We need the middle of a disinfection robot's top, the surface round its vapour outlet. Datum: the outlet's upright axis, and the top of the fixed 63 mm collar that stands round it.

A ring-shaped lamp surrounds your piece. Its inner edge lies 178.5 mm ahead of the axis and 213.5 behind, is 301 wide in front and 288 behind, and has corner radii of 23 and 17. On the centre line that edge is 47 below the datum in front and 8 above it behind. Carry the lamp's curve on without a step. A strip under the joint reaches 22 inwards from that edge, with its upper face 3 below the lamp's outer face. Round the outlet a ring, 65 in bore and 82 outside, is bonded under your piece; it presses a foam seal onto the collar's flange, 8 below the datum.

The top is wiped with disinfectant and meets peroxide vapour. Liquid must not pool. It carries no more than a leaning hand. 200 a year.

The surface curves both ways and must meet the lamp flush, so the outer face matters most. I thermoform it from 3 mm ABS in a hollow tool, which shapes that face directly, and then rout the outline, the hole and a drain channel. At 200 a year a one-sided tool suits a piece of 300 by 391 mm.

The outline stays 0.5 mm inside the lamp's edge all round. With a 3 mm wall the rim lies on the strip and is bonded there over about 21 mm, which closes the joint from below.

The face is a cushion on a long arc of 1,240 mm radius. Its crest lies about 120 mm behind the outlet and 14 above the datum. From there it falls to the front and, more gently, to the rear, so the face itself has no hollow to hold liquid. Seen from above, the 65 mm hole is 1 mm larger than the collar all round.

At the hole the face stands 1.5 mm above the collar's top in front and 10 mm behind. Without a lip, what runs down from the crest drops in and stands on the collar and in the gap round it. So a raised lip, 1.5 mm high and 3 mm wide, leads liquid past the hole. In front the lip is open, or it would dam in what lands on the collar. There a channel 20 mm wide cuts through it, 2 mm deep at the hole and running out to nothing 20 mm ahead of it; its floor starts 0.5 mm below the collar's top and falls another 1.4 mm, so the collar's rim drains but for a film.

In the tool the lip is the edge of a round recess, 71 mm wide, which 3 mm sheet can fill; the hole is routed out of its middle. In front the recess is interrupted over the channel's 20 mm, so that the sheet lies down on the ring there. Raised, its back at the hole would be only 1.5 mm under the face, and the channel, 2 mm deep, would cut through it. The sheet rounds the lip's edges, which are drawn sharp, and leaves a hollow of up to 1.5 mm behind it, so the ring under the piece is bonded with an acrylic adhesive that fills gaps. I rout the channel rather than form it, so that the ring can keep its shape. That leaves a wall of 0.9 mm at the hole, where the ring backs it, and at least 1.7 mm beyond the ring.

Once the piece is in place, the gap round the collar is filled with neutral-cure silicone, flush with the collar's top and sloped down to the channel's floor. To lift the piece off, that joint is cut, and afterwards filled anew. The joint with the lamp would be an open groove, 0.5 mm wide and 3 mm deep; it is filled flush with adhesive at bonding.

Inside its rim, 2 mm wide, the collar is a cup 6 mm deep in which the outlet turns, and no channel up here drains that. I've asked the outlet's designer for a round foot, 58 mm wide and level with the rim, with an O-ring round its edge. Until the outlet has that, liquid still stands in the cup.

CAD program (CadQuery, mm):

```python
"""Roof, without the lamp round it, which the ROOF sizes take in.

The front faces -y. The outlet's axis is at x = 0, y = -10, and the collar's top at z = 1169.
"""

import math
import cadquery as cq

FAR = 1500  # longer than any piece
WALL, GAP = 3, 1
ROOF_R, ROOF_APEX_Y, ROOF_APEX_Z = 1240, 205, 1173  # the roof's edge, seen from the side
ROOF_CROWN, ROOF_FULL, ROOF_SQUARE = 20, 3.6, 8.5
ROOF_FRONT, ROOF_REAR, ROOF_HALF, ROOF_CORNER = -221.5, 236.5, (183.5, 177), (56, 50)  # half width and corner radius: front, rear
RING_W = 33
STRIP_W = 10
NOZZLE_Y = -10
RECESS_D = 65
COLLAR_TOP = 1169
LIP = (3, 1.5)  # round the hole: width, height
CHANNEL = (20, 20, 0.5)  # width, length, and how far below the collar's top its floor starts


def roof_edge(y):
    return ROOF_APEX_Z - ROOF_R + math.sqrt(ROOF_R ** 2 - (y - ROOF_APEX_Y) ** 2)


def roof_point(x, y, depth):
    """The roof is a cushion on the arc of its edge."""
    def high(x, y):
        across, along = 2 * x / sum(ROOF_HALF), (2 * y - ROOF_REAR - ROOF_FRONT) / (ROOF_REAR - ROOF_FRONT)
        crown = ROOF_CROWN * (1 - along / 1.7)
        return roof_edge(y) + crown * (1 - (abs(across) ** ROOF_SQUARE + abs(along) ** ROOF_SQUARE) ** (ROOF_FULL / ROOF_SQUARE))
    normal = cq.Vector(high(x - 1, y) - high(x + 1, y), high(x, y - 1) - high(x, y + 1), 2).normalized()
    return cq.Vector(x, y, high(x, y)) - normal * depth


def roof_face(depth):
    """The roof's face, or a face so deep below it."""
    steps, past = 16, 16
    half, front, long = ROOF_HALF[0] + past, ROOF_FRONT - past, ROOF_REAR - ROOF_FRONT + 2 * past
    net = [[roof_point(half * (2 * i / steps - 1), front + long * k / steps, depth) for i in range(steps + 1)] for k in range(steps + 1)]
    return cq.Face.makeSplineApprox(net, tol=0.02)


def dome(depth=0):
    """All that lies under that face."""
    return cq.Workplane(obj=cq.Solid.extrudeLinear(roof_face(depth), cq.Vector(0, 0, -200)))


def roof_plan(inset):
    front, rear = (half - inset for half in ROOF_HALF)
    corners = [(-front, ROOF_FRONT + inset), (front, ROOF_FRONT + inset), (rear, ROOF_REAR - inset), (-rear, ROOF_REAR - inset)]
    return (
        cq.Sketch()
        .polygon(corners + corners[:1])
        .vertices("<Y").fillet(max(ROOF_CORNER[0] - inset, STRIP_W))
        .reset()
        .vertices(">Y").fillet(max(ROOF_CORNER[1] - inset, STRIP_W))
        .reset()
    )


def roof_layer(plan, top, bottom):
    return cq.Workplane("XY").placeSketch(plan).extrude(FAR).intersect(dome(top)).cut(dome(bottom))


lip = cq.Sketch().push([(0, NOZZLE_Y)]).circle(RECESS_D / 2 + LIP[0]).reset()

mouth = cq.Vector(0, NOZZLE_Y - RECESS_D / 2, COLLAR_TOP - CHANNEL[2])
fall = roof_point(0, mouth.y - CHANNEL[1], 0) - mouth
start, end = mouth - fall, mouth + fall * 2  # the cutter runs on past both ends of the channel's floor

recess = cq.Workplane("XY", origin=(0, NOZZLE_Y, COLLAR_TOP)).circle(RECESS_D / 2).extrude(RECESS_D / 2, both=True)
channel = (  # the channel opens the lip in front
    cq.Workplane("YZ")
    .polyline([(start.y, start.z), (end.y, end.z), (end.y, FAR), (start.y, FAR)])
    .close()
    .extrude(CHANNEL[0] / 2, both=True)
)

result = (
    roof_layer(roof_plan(RING_W + GAP / 2), 0, WALL)  # the groove left round it is filled flush with adhesive
    .union(roof_layer(lip, -LIP[1], WALL / 2))  # the lip's back is drawn full, as the ring's adhesive fills it
    .cut(recess)
    .cut(channel)
)
```
